The moving blade of robot-driven pruning shears swings on a pivot and slices canes against a fixed jaw.

Sizes in mm from the pivot, with the blade shut and pointing along +y:
- Pivot journal 7.98 in diameter. A drive pin, also 7.98, sits 20 away at 176.5° from +x; twin links there leave a gap of 4.08.
- The fixed jaw lies against one face. Its inner edge runs through (-7, 8), (-0.5, 35) and (-10, 67).
- Opens by 35° toward -x.
- The links push with 3,000 N. A 15 mm cane at y = 43 resists with 1,150 N.
- It must be possible to sharpen it, and to change it in the field.

Sap, grit, frost. One per arm, 1,000 a year and spares.

The gap between the links sets the thickness at 4 mm. O1 tool steel, laser cut, hardened and then ground, holds an edge and can be resharpened.

The edge is a bulging arc through (1, 18), (2.5, 35) and (-8, 67). Shut, it overlaps the fixed jaw by 4 mm at the heel and 2 at the tip. Only one face is bevelled, at 25°, so the other stays flat and runs on the jaw. A 0.1 mm land keeps the edge from chipping.

The bevel runs out on a radius across the neck and thins its cutting side, to 1.2 mm at y = 13; the back keeps its full 4 mm. Fillets of 6 and 12 mm lead into hub and lever, because the neck bears the bending. I estimate 470 MPa there, to be proved by a load test. The lever's eye is 13 mm across, and its hole bears 3,000 / (8 × 4) = 94 MPa. Both holes are 8.05 mm, a running fit.

The part in CadQuery (millimetres):

```python
"""Blade. As it lies when shut, round its pivot; its flat side, z = 0, runs on the fixed jaw."""

import math
import cadquery as cq

BLADE_T = 4
PIVOT_D = 8
LEVER = 20
LEVER_SHUT = 176.5
LINK_PIN = 8
EYE_PLAY = 0.05
BEVEL = 25
BLADE_EDGE, BLADE_BACK, BLADE_THROAT = ((1, 18), (2.5, 35), (-8, 67)), ((-15.5, 36), (-16, 0)), (-3, 0)
BLADE_HUB, BLADE_EYE, THROAT_R, BACK_R, RUN_OUT = 17, 13, 6, 12, 4  # the bevel runs out on the grinding wheel's radius, across the neck


def polar(r, angle):
    return r * math.cos(math.radians(angle)), r * math.sin(math.radians(angle))


BLADE_PIN = polar(LEVER, LEVER_SHUT)
EDGE_LAND, BEVEL_ARC = 0.1, 60


def blade_edge():
    return cq.Edge.makeThreePointArc(*(cq.Vector(*p) for p in BLADE_EDGE))


(heel, belly, tip), (hump, foot) = BLADE_EDGE, BLADE_BACK
arc, slope = blade_edge(), math.tan(math.radians(BEVEL))
centre, r, run = arc.arcCenter(), arc.radius(), (BLADE_T - EDGE_LAND) / slope
toward = (cq.Vector(*heel) - centre).normalized()
run_out_centre = cq.Vector(*heel) + toward * RUN_OUT
under = LEVER_SHUT + math.degrees(math.acos((BLADE_HUB - BLADE_EYE) / (2 * LEVER)))  # the lever's rear edge is tangent to hub and eye
(x, y), (dx, dy) = BLADE_PIN, polar(BLADE_EYE / 2, under)
hub_tangent = polar(BLADE_HUB / 2, under)

outline = (
    cq.Workplane("XY")
    .moveTo(*BLADE_THROAT)
    .lineTo(*heel)
    .threePointArc(belly, tip)
    .threePointArc(hump, foot)
    .close()
    .val()
)
plan = (
    cq.Sketch()
    .face(outline)
    .polygon([hub_tangent, (0, 0), BLADE_PIN, (x + dx, y + dy), hub_tangent])
    .circle(BLADE_HUB / 2)
    .push([BLADE_PIN])
    .circle(BLADE_EYE / 2)
    .reset()
    .clean()
    .vertices(cq.selectors.NearestToPointSelector((-1, BLADE_HUB / 2, 0)))
    .fillet(THROAT_R)
    .reset()
    .vertices(cq.selectors.NearestToPointSelector((foot[0], BLADE_EYE / 2, 0)))
    .fillet(BACK_R)
    .reset()
    .circle((PIVOT_D + EYE_PLAY) / 2, mode="s")
    .push([BLADE_PIN])
    .circle((LINK_PIN + EYE_PLAY) / 2, mode="s")
    .reset()
)

bevel = (
    cq.Workplane(cq.Plane(centre, toward, toward.cross(cq.Vector(0, 0, 1))))
    .polyline([(r + run, 2 * EDGE_LAND - BLADE_T), (r + run, BLADE_T), (r - run, BLADE_T)])
    .close()
    .revolve(BEVEL_ARC, (0, 0), (0, 1))
)
wheel = cq.Solid.makeCone(RUN_OUT - EDGE_LAND / slope, RUN_OUT + run, BLADE_T, run_out_centre)

result = cq.Workplane("XY").placeSketch(plan).extrude(BLADE_T).cut(bevel).cut(wheel)
```
